Under the truck's 3 mm deck sheets lies a frame that ties the walls together and holds the fittings on top. Its upper face is at z = 1,247. x is from the nose, y from the centre line, in mm.

Below it stand a wall at x = 612 to 620 and the rear wall, which ends at 1,277. The hood's rear edge is at x = 381.5. The side panels' lips lie on top from y = ±390 to ±408.

To be fixed: lid screws M6 at x = 635 and 970, y = ±368, and at x = 1,008 and 1,237, y = ±162; lifting eyes M20 at x = 525 and 1,185, y = ±350, up to 13 kN each, with bars beneath; a sensor pole on four M10 at x = 474 ± 58, y = ±58, its cables passing down the middle; two antennas with M16 studs at x = 467, y = ±198; hood hinges M6 at x = 401, y = ±295 and ±333. Through the lids, hands must reach the battery and the wiring. 40 a year.

One 10 mm plate carries all of it: laser-cut, with the threads tapped afterwards. Ten millimetres gives the M6 and M10 screws at least a full diameter of thread; the M20 eyes rely on the bars below. Their holes are tapped last, through plate and bar in one pass once the bars are welded on: two threads cut apart would not line up, and the eye would jam before it reached its depth. S355 because the lifting load passes through here.

The plate runs from x = 384.5, 3 mm behind the hood, to the rear wall's outer face. At ±405 wide it reaches 15 mm under each side panel's lip, enough for a weld.

Two openings give access, 295 x 690 and 189 x 280, with 20 mm corner radii. They are kept inside the lid screws, so the lids rest on steel all round, and a 78 mm land stays between them. The pole's cables get a 50 mm hole, and the antenna studs 17.5 mm clearance holes. About 36 kg is left.

The part in FreeCAD (millimetres):

```python
"""Deck frame."""

import FreeCAD as App
import Part
from FreeCAD import Vector

REAR = 1277
DECK = 1250
PANEL_T = 3
SEAM = 1.5
DECK_HALF, FRAME_T = 390, 10
FRAME_Z = DECK - PANEL_T - FRAME_T
HOOD_X = 383
HOOD_HINGE_Y = 314
HINGE_HOLE = (18, 19)
LID_SCREWS = [(x, s * y) for xs, y in (((635, 970), 368), ((1008, 1237), 162)) for x in xs for s in (-1, 1)]
LIFT_Y = 350
LIFT_POINTS = [(x, s * LIFT_Y) for x in (525, 1185) for s in (-1, 1)]
ANTENNA_X = 467
ANTENNA_Y = 198
POLE_X = 474
POLE_BOLT = 58
SIDES = (-1, 1)
CLEAR = {3: 3.4, 4: 4.5, 5: 5.5, 6: 6.6, 8: 9, 10: 11, 12: 13.5, 16: 17.5, 20: 22}


def slab(u0, u1, v0, v1, radius=0):
    """A plate of the frame's thickness, with rounded corners if a radius is given."""
    box = Part.makeBox(u1 - u0, v1 - v0, FRAME_T, Vector(u0, v0, FRAME_Z))
    if radius:
        upright = [e for e in box.Edges if e.BoundBox.ZLength > FRAME_T / 2]
        box = box.makeFillet(radius, upright)
    return box


def holes(points, d):
    return [Part.makeCylinder(d / 2, FRAME_T, Vector(x, y, FRAME_Z)) for x, y in points]


def square(u, v, x=0, y=0):
    return [(x + a * u, y + b * v) for a in SIDES for b in SIDES]


HINGES = [(HOOD_X, s * HOOD_HINGE_Y) for s in SIDES]


def hinge_holes(hinges, way):
    """Screw places under the fixed (way 1) or the moving leaves (way -1)."""
    return [(x + way * HINGE_HOLE[0], y + s * HINGE_HOLE[1]) for x, y in hinges for s in SIDES]


frame = slab(HOOD_X + SEAM, REAR, -DECK_HALF - 15, DECK_HALF + 15)
cuts = [slab(655, 950, -345, 345, 20), slab(1028, 1217, -140, 140, 20)]
cuts += holes(LID_SCREWS, 6)
cuts += holes(LIFT_POINTS, 20)
cuts += holes(square(POLE_BOLT, POLE_BOLT, POLE_X), 10)
cuts += holes([(POLE_X, 0)], 50)
cuts += holes([(ANTENNA_X, s * ANTENNA_Y) for s in SIDES], CLEAR[16])
cuts += holes(hinge_holes(HINGES, 1), 6)

result = frame.cut(cuts)
Part.show(result)
```
